Where a 7 mm power lead enters a servo motor, a small outlet on the housing's flat side has to hold it against pull, push and twist and keep coolant out, 50,000 times a year. From a datum on the flat, 14 mm ahead of the housing's rear end, the four cores go down through a slot 11 mm wide, 6.4 mm behind; two M2.5 screws go into the wall 8.5 mm to each side and 1.5 mm behind, and the lead leaves forward with its axis 6 mm above the flat. The jacket's end has a hexagonal ferrule crimped on, 8.2 mm across flats and 4 long; a rubber grommet on the lead has a block 12.4 wide and 3.3 long behind a neck 9.5 mm across, and a 1.5 mm rubber pad under the outlet seals best at 1.15 mm.

All the holding and sealing can be formed in one hollow cap, moulded in flame-retardant nylon with 30 % glass. The cap is 24 x 26 mm, and its top stands 12.5 mm above the flat.

Inside, the ferrule sits between a stop behind and a bulkhead in front, 1.7 mm thick at its foot and 2 mm at the roof, which take push and pull. The two screw bosses flank it 8.7 mm apart. Its corners measure 9.5 mm, so it cannot turn. Everything drops in from below, and the cap closes over it, so no clamp or extra screw is needed.

The grommet's block is shut in between the bulkhead and the front wall. The front doorway has a radius of 4.6 mm, 0.15 less than the neck, and so squeezes it round the lead.

Two feet, 1.15 mm high, stand on the metal under the screws. They take the screws' force and set the pad's squeeze. The screw heads seat 8.5 mm above the flat in notches open to the sides. The chamber behind the stop gives the cores room to turn down into the slot.

The model, in build123d:

```python
"""Power outlet. The origin lies over the datum, on the cap's underside, 1.15 mm above the flat; Z points up and Y forward, the way the lead leaves.
POWER_OUTLET_Z and POWER_SCREW_Z are the datum's and the screws' distances behind the motor's mounting face."""

import math
from build123d import *

PAD_FITTED = 1.15
CLEAR = {2: 2.4, 2.5: 2.9, 3: 3.4, 4: 4.5}  # clearance holes, ISO 273
LEAD_D = 7
POWER_OUTLET_Z, POWER_SCREW_Z, POWER_SCREW_X = 85.5, 87, 8.5
POWER_OUTLET = (24, 26, 12.5 - PAD_FITTED)  # width, length, height
POWER_SEAT, POWER_LEAD_H, ARCH_R, OUTLET_WALL = 8.5 - PAD_FITTED, 6 - PAD_FITTED, 4.6, 2
POWER_ROOF = POWER_LEAD_H + 4.85
FERRULE_AF = 8.2
FERRULE_LENGTH = 4
FERRULE_Y, BULKHEAD_T = 1, 2  # in the power outlet


def level(z):
    return Plane.XY.offset(z)


def drafted(sketch, height, angle, end_r=0):
    """A level sketch extruded up (or down, by a negative height), narrowing by the draft angle as it goes; end_r rounds its far edges."""
    toward = (0, 0, math.copysign(1, height))
    solids = []
    for face in sketch.faces():
        with BuildPart() as part:
            extrude(face, abs(height), toward)
            draft(part.faces().filter_by(Axis.Z, reverse=True), Plane(face.center(), z_dir=toward), angle)
            if end_r:
                fillet(part.faces().sort_by(Axis((0, 0, 0), toward))[-1].edges(), end_r)
        solids.append(part.part)
    return solids


DOWN = (0, 0, -1)
ON_FLOOR = (Align.CENTER, Align.CENTER, Align.MIN)
POWER_SCREWS = [(x, POWER_OUTLET_Z - POWER_SCREW_Z) for x in (-POWER_SCREW_X, POWER_SCREW_X)]
BULKHEAD_Y = FERRULE_Y + FERRULE_LENGTH


def arch(r, y, flare=0.3):
    """A doorway for the lead in the power outlet, upright at y."""
    with BuildSketch(Plane.XZ.offset(-y)) as sketch:
        with Locations((0, POWER_LEAD_H)):
            Circle(r)
        Polygon((-r - flare, 0), (r + flare, 0), (r, POWER_LEAD_H), (-r, POWER_LEAD_H), align=None)
    return sketch.sketch


def power_outlet_skin():
    width, length, height = POWER_OUTLET
    with BuildPart() as part:
        with BuildSketch():
            RectangleRounded(width, length, 1.5)
        with BuildSketch(level(height)):
            with Locations((0, 0.35)):
                RectangleRounded(width - 1.7, length - 1.1, 1.3)
        loft()
        fillet(part.faces().sort_by(Axis.Z)[-1].edges(), 0.8)
    return part.part


def power_outlet_room():
    """From the back: the cores' chamber; the ferrule's pocket, between a stop and a bulkhead, where the screw bosses keep it from turning;
    the grommet's chamber, and the doorway."""
    width, length, height = POWER_OUTLET
    inside, boss, stop = width - 2 * OUTLET_WALL - 1, 10, 1.2
    with BuildPart() as part:
        with BuildSketch(mode=Mode.PRIVATE) as room:
            Rectangle(inside, length - 2 * OUTLET_WALL - 0.4)
            with Locations([(math.copysign(FERRULE_AF / 2 + 0.25 + boss / 2, x), y) for x, y in POWER_SCREWS]):
                Rectangle(boss, 8.6, mode=Mode.SUBTRACT)
            with Locations((0, BULKHEAD_Y + 0.15 + BULKHEAD_T / 2)):
                Rectangle(inside, BULKHEAD_T - 0.3, mode=Mode.SUBTRACT)
            with Locations((0, FERRULE_Y - 0.3 - stop / 2)):
                Rectangle(inside, stop, mode=Mode.SUBTRACT)
            fillet(room.vertices(), 0.5)
        add(drafted(room.sketch, POWER_ROOF, 1))
        extrude(arch(LEAD_D / 2 + 0.05, BULKHEAD_Y + BULKHEAD_T + 1, 0.15), FERRULE_LENGTH + BULKHEAD_T + stop + 2.3, (0, -1, 0))
        extrude(arch(ARCH_R, length / 2 + 1), OUTLET_WALL + 3, (0, -1, 0))
    return part.part


def round_power_screws(width):
    """A notch round each of the outlet's screws, open to its side."""
    with BuildSketch() as sketch:
        with Locations([(x + math.copysign(3, x), y) for x, y in POWER_SCREWS]):
            SlotCenterToCenter(6, width)
    return sketch.sketch


width, length, height = POWER_OUTLET
with BuildPart() as part:
    add(power_outlet_skin())
    # Two feet take the screws' force and set the pad's squeeze
    with BuildSketch():
        add(round_power_screws(4.6))
        Rectangle(width, length, mode=Mode.INTERSECT)
        with Locations(POWER_SCREWS):
            Circle(CLEAR[2.5] / 2, mode=Mode.SUBTRACT)
    extrude(amount=PAD_FITTED, dir=DOWN)
    add(power_outlet_room(), mode=Mode.SUBTRACT)
    extrude(level(POWER_SEAT) * round_power_screws(5.5), height - POWER_SEAT, taper=-3, mode=Mode.SUBTRACT)
    with Locations(POWER_SCREWS):
        Cone(CLEAR[2.5] / 2, CLEAR[2.5] / 2 + 0.1, POWER_SEAT, align=ON_FLOOR, mode=Mode.SUBTRACT)

result = part.part
```
